The deck of a robot's rear cover has an open slot, and its cut edge, 3 mm thick, looks raw and lets one see under the deck. Please design a lining that gives the slot a proper wall.

Datum: the deck's underside, the slot's centre line and the cover's front edge, where the slot is open. The slot ends 199 mm back. It is 64 mm wide there, with corners of radius 7, and widens to 76 mm between 147 and 141 mm from the front edge. A sheet bridge under the deck leaves ±46 mm free. A battery slides past below: its top is 8 mm under the deck, and it reaches 131 mm back.

Nothing may show from above. Loads are a hand or a cleaning cloth; rain reaches it. 30 a year.

The trim is a U-shaped wall, 6 mm thick (8.5 where the slot widens), that follows the slot's edge exactly and lies under the deck. Its top face is the glue face, wide enough to bond without screws that would show. At the wide end it stands 44 from the centre line, 2 mm inside the bridge.

The height changes on the way. At the closed end it is 22 mm. With the deck's 3 mm that makes 25 across a slot of 64, which hides the space under the deck from a look across the slot flatter than 21 degrees; a steeper one still goes down through the open slot. From 141 mm back to the front edge it is only 7, which passes 1 mm over the battery. With the deck that makes 10 across 76, and hides only a look flatter than 7 degrees.

So the trim as drawn misses one need: from above, one still sees under the deck. To meet it, the trim must become a tray, 7 mm high all the way, with a floor of 2 mm within that height. It would still pass 1 mm over the battery, let rain run out at the open front edge, and print without supports, floor down.

Such a stepped, curved strip would need a mould or a lot of bending, so at 30 a year it is printed in white PETG, which stands rain. It lies on its glue face, flat on the bed; the step then faces up and no supports are needed.

The model, in CadQuery:

```python
"""Slot trim."""

import cadquery as cq

SEAM = 1
SLOT_X = 32
SLOT_END = -200
TRIM_R = 7
TRIM_T, TRIM_DEEP, TRIM_SHALLOW, TRIM_STEP_Y, SLOT_WIDE_X = 6, 22, 7, -142, 38


def both_sides(*corners):
    """The corners of a right half, then their mirror images."""
    return [*corners, *[(-x, y) for x, y in reversed(corners)]]


def slot_block(out, end):
    """The rear cover's slot as a solid, this far out; it widens toward the cover's front edge."""
    step = SLOT_WIDE_X - SLOT_X
    corners = both_sides(
        (SLOT_X + out, SLOT_END - out),
        (SLOT_X + out, TRIM_STEP_Y - step - out),
        (SLOT_WIDE_X + out, TRIM_STEP_Y - out),
        (SLOT_WIDE_X + out, end),
    )
    return (
        cq.Workplane("XY")
        .polyline(corners)
        .close()
        .extrude(-TRIM_DEEP)
        .edges("|Z")
        .filter(lambda e: abs(e.Center().y - (TRIM_STEP_Y - out)) < 0.1)
        .fillet(TRIM_R)
        .edges("|Z and <Y")
        .fillet(TRIM_R + out)
    )


def make_slot_trim():
    """The wall of the rear cover's slot, bonded under its edge.

    z = 0 is the deck's underside. y = 0 lies 1 mm (SEAM) in front of the cover's front edge; the trim ends 1 mm behind that edge.
    """
    x, end = SLOT_WIDE_X + TRIM_T, -SEAM - 1
    shallow = (
        cq.Workplane("XY")
        .box(3 * x, -SLOT_END, TRIM_DEEP, centered=(True, False, False))
        .translate((0, TRIM_STEP_Y, -TRIM_SHALLOW - TRIM_DEEP))
    )
    return slot_block(TRIM_T, end).cut(slot_block(0, end)).cut(shallow)


result = make_slot_trim()
```
